All plugs of a ceiling-hung robot enter at one panel at the rear. The rear cover must come off while they stay plugged in.

Datum: the line where the top plate's underside meets the cover's inner face. Positions are sideways (right positive, seen from outside) and down the wall.
- Top plate: two M4 threads at ±20, 17 mm inward.
- Cover wall: leans inward by 1° going down. Its 70 × 85 mm window is centred 52 mm down, and its margin must be backed.
- Cover screw: M4, at (0, 108), into this part.
- Power socket M32 at (12, 74).
- M16 sockets at (12, 43), (−14, 43), (12, 20) and (−14, 20).
- M16 push button at (−22, 74).
- Plugs are pushed and pulled by hand.
- 100 a year.

The panel hangs from the top plate and not from the cover, so the cover draws off over the plugs. One piece of 3 mm 5052 aluminium, laser cut and bent once, does it; this alloy bends over a 3 mm inside radius.

The foot takes the two M4 screws. The bend is 1° past square, so that the face lies flat against the leaning wall.

The face is 82 × 90 mm. It backs the window's margin by 6 mm at the sides and 2.5 mm above and below. Socket holes are 0.2 mm over the thread, and the M16 rows are 23 mm apart, which leaves room for 18 mm nuts. A 20 mm wide tongue runs down to the cover screw, with a 5.4 mm hole for a clinch nut. The neck above the face is 56 mm wide.

CAD program (OpenSCAD, mm):

```openscad
// Connector panel.
//
// The origin is the middle of the brief's datum line, with y inward and z up. PORTS, RELEASE_AT and PANEL_NUT
// are from the middle of the face, 52 down the wall, with y up.

$fn = 96;
eps = 0.01;

CLEAR_M4 = 4.5;
PLATE_T = 15;
PLATE_Z = 41;
FLOOR_Z = PLATE_Z + PLATE_T;
HOUSING_H = 140.5;
RIM_GAP = 0.5;
TOP_Z = FLOOR_Z + HOUSING_H + RIM_GAP;
DRAFT = 1;  // of the formed covers, from their rims
RELEASE_AT = [-22, -22];
RELEASE_D = 16;
PANEL_W = 82;
PANEL_H = 90;
PANEL_T = 3;
PANEL_Z = 89;
PANEL_NECK = 56;
PANEL_FOOT = 24;
PANEL_HOLES = [[-20, 17], [20, 17]];
PANEL_TONGUE = 20;
PANEL_NUT = [0, -56];
PORTS = [  // x, y, thread
    [12, -22, 32],  // power
    [12, 9, 16],    // stop
    [-14, 9, 16],   // io
    [12, 32, 16],   // ethernet
    [-14, 32, 16],  // usb
];
CLINCH_HOLE = 5.4;

PANEL_DOWN = TOP_Z - FLOOR_Z - PANEL_Z;

function polar(radius, angle) = radius * [cos(angle), sin(angle)];

function arc(centre, radius, from, to, steps = 24) =
    [for (i = [0:steps]) centre + polar(radius, from + (to - from) * i / steps)];

// A place on a formed wall, so far down from its rim: z faces out and y up.
module formed_wall(down) {
    rotate([90 + DRAFT, 0, 0])
        translate([0, -down, 0])
            children();
}

// A sheet angle with its heel at the origin, bent at one thickness; the leg leans toward the foot.
module angle_section(foot, leg, t, lean = 0) {
    bend = [2 * t / tan(45 - lean / 2), 2 * t];
    tip = polar(leg, 90 - lean);
    polygon(concat(
        [[foot, 0], [foot, t]],
        arc(bend, t, 270, 180 - lean),
        [tip + polar(t, -lean), tip],
        arc(bend, 2 * t, 180 - lean, 270)
    ));
}

// The connector panel's face, without the neck that it hangs by.
module panel_outline() {
    difference() {
        union() {
            offset(r = 4)
                square([PANEL_W - 8, PANEL_H - 8], center = true);
            hull()
                for (y = [0, PANEL_TONGUE])
                    translate(PANEL_NUT + [0, y])
                        circle(d = PANEL_TONGUE);
        }
        translate(PANEL_NUT)
            circle(d = CLINCH_HOLE);
        for (p = concat(PORTS, [[RELEASE_AT[0], RELEASE_AT[1], RELEASE_D]]))
            translate([p[0], p[1]])
                circle(r = p[2] / 2 + 0.1);
    }
}

difference() {
    union() {
        // the angle's foot along y, its leg down
        rotate([-90, 0, 90])
            linear_extrude(height = PANEL_NECK, center = true)
                angle_section(PANEL_FOOT, PANEL_DOWN - PANEL_H / 2 + 1, PANEL_T, DRAFT);
        formed_wall(PANEL_DOWN)
            translate([0, 0, -PANEL_T])
                linear_extrude(height = PANEL_T)
                    panel_outline();
    }
    for (p = PANEL_HOLES)
        translate([p[0], p[1], -PANEL_T - eps])
            cylinder(d = CLEAR_M4, h = PANEL_T + 2 * eps);
}
```
